The last gear of a robot's side-brush drive also serves as the brush's shaft. Heights count from the motor plate's inner face toward the brush; distances from this gear's axis.

- Driver: nylon pinion, module 0.8, 12 teeth, shift +0.3, 19.2 mm away, height 0.2 to 5.1. Reduction here: 3 to 1.
- On the pinion's shaft a larger gear, tip radius 14.82 mm, turns at height 5.1 to 9.1.
- Bearings: a 6 mm hole in the plate, height −2.2 to 0, and a bronze bush of 8 mm bore, height 11.8 to 19.8.
- Brush hub: its socket covers height 20.1 to 26, a 7.8 mm round hole with flats 6.08 mm apart. A 2.9 mm thread-forming screw holds it from the far end.
- 0.04 N m at 150 rpm; 0.3 N m in a jam.
- Dust and hair.
- 100,000 a year; no cut gears.

Gear and shaft are one acetal moulding, so no joint between them has to carry the 0.3 N m. The gear has 36 teeth, 4 mm wide. A jam loads them with 0.3 / 0.0144 = 21 N, or 21 / (4 × 0.8 × 0.3) = 22 MPa at the root.

A 5.8 mm stub runs in the plate and a 7.96 mm journal in the bush, with 0.2 mm free at its shoulders. Two flats 6 mm apart turn the brush, and a tapered pilot hole takes its screw. The rest of the shaft is bored to 3.4 mm from the stub's end, and the gear's back is cored 2 mm deep, so thick sections don't sink. The gate sits on the stub's free end.

The weak spot is the neck below the bush, where the larger gear passes. A neck of 8.76 mm would leave 19.2 − 14.82 − 4.38 = 0 mm at its root; draft would add less than 0.05 mm. The stub alone has 0.1 mm of play to each side in its hole, so such a neck would rub on the teeth. The neck is therefore 8.4 mm thick and has no draft: that gives 19.2 − 14.82 − 4.2 = 0.18 mm, and keeps a shoulder 0.2 mm wide against the bush. The shaft's play takes at most 0.1 mm of the gap, which leaves 0.08 mm for the larger gear's own play and the scatter of the mouldings. The first mouldings must show that it runs free.

CAD program (build123d, mm):

```python
"""Brush gear."""

import math
from functools import cache
from build123d import *

DRAFT = 0.6  # degrees
PILOT = 2.3
LEAD = 0.3  # lead-in of holes, seats and shaft ends


def polar(r, angle, at=(0, 0)):
    return at[0] + r * math.cos(math.radians(angle)), at[1] + r * math.sin(math.radians(angle))


BRUSH_GEAR = (0.8, 36, -0.3)
BACKLASH = 0.1
GEAR_ROOM = 9.6
CASE_T = 2.2
END_PLAY = 0.2
NEAR_PLANE = (0.5, 4.5)
SHAFT_D, KEY_FLATS, KEY_L, STUB_D, VANE_W, SPLINE_L = 7.96, 6, 6, 5.8, 2.6, 8
BUSH_L = 8
NECK_D = 8.4  # clears the larger gear's teeth by 0.18, and keeps a shoulder of 0.2 against the bush
CUT = Mode.SUBTRACT


def oblong(x0, x1, y0, y1, r=0):
    with BuildSketch() as sketch:
        with Locations(((x0 + x1) / 2, (y0 + y1) / 2)):
            RectangleRounded(abs(x1 - x0), abs(y1 - y0), r) if r else Rectangle(abs(x1 - x0), abs(y1 - y0))
    return sketch.sketch


def disc(r, *places):
    with BuildSketch() as sketch:
        with Locations(*(places or [(0, 0)])):
            Circle(r)
    return sketch.sketch


def prism(sketch, z0, z1, on=Plane.XY, draft=DRAFT):
    """The sketch drawn from z0 to z1. It narrows on the way by the draft (or widens, if that is negative), which a wall of 3 or less goes without."""
    solids = []
    for face in sketch.faces():
        solid = Solid.extrude(face, (0, 0, z1 - z0))
        if abs(draft) > DRAFT or draft and abs(z1 - z0) > 3.01:
            solid = solid.draft([f for f in solid.faces() if abs(f.normal_at().Z) < 0.5], Plane.XY, draft if z1 > z0 else -draft)
        solids.append(solid.moved(on.offset(z0).location))
    return Compound(solids)


def draw(sketch, z0, z1, mode=Mode.ADD, on=Plane.XY, draft=DRAFT):
    add(prism(sketch, z0, z1, on, draft), mode=mode)


def lead_in(places, d, mouth, floor, on=Plane.XY):
    """The chamfer at the mouth of holes that run toward floor."""
    draw(disc(d / 2 + LEAD, *places), mouth, mouth + math.copysign(2 * LEAD, floor - mouth), CUT, on, 45)


def pilots(places, d, mouth, floor):
    """Holes that taper from their mouth, as a core pin leaves them."""
    draw(disc(d / 2, *places), mouth, floor, CUT)
    lead_in(places, d, mouth, floor)


def tip_r(gear):
    module, teeth, shift = gear
    return module * (teeth / 2 + shift + (0.9 if shift > 0 else 1))


def root_r(gear):
    return gear[0] * (gear[1] / 2 + gear[2] - 1.25)


@cache
def toothed(gear):
    """Involute teeth of 20 degrees, the first one along +x."""
    module, teeth, shift = gear
    pressure, pitch = math.radians(20), module * teeth / 2
    base, involute = pitch * math.cos(pressure), lambda a: math.tan(a) - a
    thick = module * (math.pi / 2 + 2 * shift * math.tan(pressure)) - BACKLASH / 2
    half = lambda r: math.degrees(thick / 2 / pitch + involute(pressure) - involute(math.acos(min(base / r, 1))))
    root, tip = root_r(gear), tip_r(gear)
    foot = max(root, base) if base > root + 0.1 else root
    flank = (foot, (foot + tip) / 2, tip)
    with BuildLine() as tooth:
        for s in (1, -1):
            ThreePointArc(*[polar(r, s * half(r)) for r in flank])
            if foot > root:
                Line(polar(root, s * half(root)), polar(foot, s * half(foot)))
        Line(polar(tip, -half(tip)), polar(tip, half(tip)))
        Line(polar(root, half(root)), polar(root, 360 / teeth - half(root)))
    with BuildSketch() as sketch:
        make_face([edge.rotate(Axis.Z, 360 * k / teeth) for k in range(teeth) for edge in tooth.edges()])
    return sketch.sketch


def key_outline(play=0):
    """The two flats that turn the brush."""
    return disc(SHAFT_D / 2 - 0.12 + play) & oblong(-SHAFT_D, SHAFT_D, -KEY_FLATS / 2 - play, KEY_FLATS / 2 + play)


def spline_outline(play=0):
    """Four vanes for a splined shaft; not used here."""
    half = VANE_W / 2 + play
    return disc(SHAFT_D / 2 - 0.12 + play) & (oblong(-SHAFT_D, SHAFT_D, -half, half) + oblong(-half, half, -SHAFT_D, SHAFT_D))


gear = BRUSH_GEAR
plane = NEAR_PLANE
neck = GEAR_ROOM + CASE_T - END_PLAY
shoulder = GEAR_ROOM + CASE_T + BUSH_L + END_PLAY
stub_end = -CASE_T
splined = False

way = math.copysign(1, shoulder - stub_end)
near, far = (plane[0], plane[1]) if way > 0 else (plane[1], plane[0])
collar, end = stub_end + way * (CASE_T + END_PLAY), shoulder + way * (SPLINE_L if splined else KEY_L)
with BuildPart() as out:
    draw(toothed(gear), *plane, draft=0)
    if root_r(gear) > 9:
        draw(disc(root_r(gear) - 2) - disc(SHAFT_D / 2 + 0.4), near, near + 2 * way, CUT)
    draw(disc(SHAFT_D / 2), near, collar)
    draw(disc(STUB_D / 2), collar, stub_end)
    draw(disc(NECK_D / 2), far, neck, draft=0)  # draft would narrow the shoulder
    draw(disc(SHAFT_D / 2), neck, shoulder)
    if splined:
        draw(disc(4.02), neck, neck + 5 * way, draft=0)  # bearing seat of a splined shaft; not used here
    draw(spline_outline() if splined else key_outline(), shoulder, end, draft=1 if splined else DRAFT)
    ends = out.faces().sort_by(Axis.Z)
    chamfer(ends[0].edges() + ends[-1].edges(), LEAD)
    if not splined:
        pilots([(0, 0)], PILOT, end, end - 9 * way)
    draw(disc(1.7), stub_end, end - 10.5 * way, CUT)

result = out.part
```
